The back of a painting robot's wrist has a 56 × 47.5 mm opening that is closed against solvent mist and keeps 20 mbar of air inside. Round the opening is a flat face, 84 × 66 mm with rounded corners, and a rubber gasket that closes from 1 to 0.85 mm. Four M3 threads, 7 mm deep, stand 69 mm apart along the face and 40 mm across it. The wrist tilts inside a fork, so nothing may stand more than 40 mm off the face. The closure comes off when the motor is changed; 300 a year are needed.

Air pressure is no load here: 2 kPa over the opening is about 5 N. The work is to squeeze a gasket evenly between screws that are up to 69 mm apart.

A flat plate does this if it is stiff, so I make it 5 mm thick. Stiffness grows with the cube of thickness, so it bends about a sixteenth as much as 2 mm sheet. Nothing behind it needs extra depth, so it needs no dome or folded edge. It is laser-cut from 5052-H32, deburred and painted.

The outline is 80 × 62 mm with 7 mm corners, 2 mm inside the wrist's edges. The four 3.4 mm holes lie 5.5 mm from the short edges. M3 × 12 screws pass 5 mm of plate and 0.85 mm of gasket and engage 6 mm of thread.

The model, in FreeCAD:

```python
"""Wrist cap."""

import FreeCAD as App
import Part
from FreeCAD import Vector

CLEAR = {3: 3.4, 4: 4.5, 5: 5.5, 6: 6.6, 8: 9, 10: 11, 12: 13.5, 16: 18}
UP = Vector(0, 0, 1)


def grid(xs, ys):
    return [(x, y) for x in xs for y in ys]


def both(size):
    return -size, size


def rectangle(x0, x1, y0, y1, radius, height):
    """A plate on the XY plane with its upright edges rounded."""
    plate = Part.makeBox(x1 - x0, y1 - y0, height, Vector(x0, y0, 0))
    upright = [e for e in plate.Edges if e.BoundBox.ZLength > height / 2]
    return plate.makeFillet(radius, upright)


WRIST_CAP_T, WRIST_CAP_POINTS = 5, grid(both(34.5), both(20))

piece = rectangle(-40, 40, -31, 31, 7, WRIST_CAP_T)
holes = [Part.makeCylinder(CLEAR[3] / 2, WRIST_CAP_T + 2, Vector(x, y, -1), UP) for x, y in WRIST_CAP_POINTS]

result = piece.cut(holes)
Part.show(result)
```
